A rubber safety edge wraps round a van's front and needs a firm back over its whole 22 mm height, z = 184 to 206 above the floor. Design that back; 200 a year.

Its outer face follows the bumper: an arc of 1,372 mm radius with its foremost point 466 mm ahead of the front axle, then corners of 74 mm radius, then short sides that end 285 mm ahead of the axle. It is welded under a 4 mm aluminium plate at z = 206, which reaches 8 mm out past that face.

Measured along the face from the middle, a steel channel is held by 4.8 mm rivets at ±70, ±215 and ±360 mm. Beyond ±380 sit the corner pieces, each with M5 threads at 396 mm and 16 mm short of the end. A 4 mm cable leaves at the middle. Rivets, threads and cable all lie at mid-height, z = 195. A touch presses with up to 300 N. Rain and road salt reach it.

The plate above is aluminium, so this is too: 5052-H32 flat bar, 22 x 4 mm, which welds to it and stands up to salt. Only where the steel channel touches bare metal would salt water eat it, so it is painted after welding, before the channel goes on.

Bar bent on edge-high rollers and formers gives the full height without waste. The 74 mm corners are over eighteen times the thickness, so they bend cold. The developed length is about 1.1 m.

The bar hangs from its welded upper edge. The weld runs along the back only, since a bead in front would hold the channel and the corner pieces off the face. A touch of 300 N at mid-height, 11 mm down and spread over 100 mm of length, bends it with 3.3 N m and causes about 12 MPa, and about 25 MPa in a fillet weld with 4 mm legs. 4 mm is therefore stiff enough to make the rubber yield first.

The holes are drilled after bending, square to the curve: 6 mm for the cable, six of 4.9 mm for the rivets and four of 5.5 mm for the corner pieces' screws, which go in from behind.

CAD program (build123d, mm):

```python
"""Front strip rail. x across, y toward the rear from the front axle, z up from the bar's mid-height, which is 195 above the floor."""

import math
from functools import cache
from build123d import *

WHEELBASE = 1300
BOX_REAR = 1660
BOX_HALF = 495
WALL = 4
BUMPER_END = -285
STRIP_H = 22
STRIP_BACK = 2
STRIP_PLATE_T = 4
STRIP_LEAD = 6
TAIL_OUT = 16  # only for the bar at the van's rear; this part doesn't use it
C_RAIL_DEEP = 8
RAIL_FACE = STRIP_BACK - C_RAIL_DEEP  # the flat rail's outside, from the body's plan
STRIP_HALF, STRIP_RIVETS, CORNER_INSERT = 380, (70, 215, 360), 16  # along the flat rail: a corner piece's joint and the rivets, from the middle; its screws, from its ends
TUBE = 40
RAIL_ENDS = (-375, BOX_REAR - WALL)
TAIL_Y = RAIL_ENDS[1] - TUBE / 2
RIVET_HOLE = 4.9


def rod(d, start, way, length):
    return Solid.make_cylinder(d / 2, length, Plane(start, z_dir=way))


def through(plane, d, reach=14):
    return rod(d, plane.offset(reach).origin, -plane.z_dir, 2 * reach)


def end_plan(front, grow):
    """The body's plan at the bumper (front) or at the valance, grown by a margin."""
    with BuildSketch() as sketch:
        with BuildLine():
            if front:
                ThreePointArc((-471, -389), (0, -472), (471, -389))
                Polyline((471, -389), (478, -150), (-478, -150), (-471, -389))
            else:
                Polyline((-BOX_HALF + 14, BOX_REAR + TAIL_OUT), (BOX_HALF - 14, BOX_REAR + TAIL_OUT), (BOX_HALF - 14, 1400), (-BOX_HALF + 14, 1400), close=True)
        make_face()
        fillet(sketch.vertices().group_by(Axis.Y)[0 if front else -1], 80 if front else 20)
        offset(amount=grow)
        with Locations((0, BUMPER_END + 300 if front else TAIL_Y - 330)):
            Rectangle(1200, 600, mode=Mode.SUBTRACT)
    return sketch.sketch


def end_band(front, inner, outer, h):
    """Between two margins of the body's plan, about the safety edge's middle height."""
    with BuildPart() as band:
        with BuildSketch():
            add(end_plan(front, outer))
            add(end_plan(front, inner), mode=Mode.SUBTRACT)
        extrude(amount=h / 2, both=True)
    return band.part


@cache
def rail_line(front):
    """The flat rail's outside, from end to end."""
    return Wire(end_plan(front, RAIL_FACE).edges().sort_by(Axis.Y, reverse=not front)[:-1])


def on_rail(front, along):
    """A plane on the flat rail's outside, so far to the left of its middle; z points outward."""
    line = rail_line(front)
    u = 0.5 + along / line.length * math.copysign(1, (line @ 1).X)
    out = (line % u).cross(Vector(0, 0, 1))
    return Plane(line @ u, x_dir=(0, 0, 1), z_dir=out * math.copysign(1, out.dot(line @ u - Vector(0, WHEELBASE / 2))))


def rail_rivets(front):
    return [on_rail(front, along) for along in both(*STRIP_RIVETS)]


def corner_screws(front, side):
    return [on_rail(front, side * along) for along in (STRIP_HALF + CORNER_INSERT, rail_line(front).length / 2 - CORNER_INSERT)]


def rail_holes(front):
    return [(on_rail(front, 0), STRIP_LEAD), *((seat, RIVET_HOLE) for seat in rail_rivets(front)), *((seat, 5.5) for side in (1, -1) for seat in corner_screws(front, side))]


def both(*xs):
    return [s * x for x in xs for s in (1, -1)]


front = True

with BuildPart() as rail:
    add(end_band(front, RAIL_FACE - STRIP_PLATE_T, RAIL_FACE, STRIP_H))
    add([through(seat, d, 2 * STRIP_PLATE_T) for seat, d in rail_holes(front)], mode=Mode.SUBTRACT)

result = rail.part
```
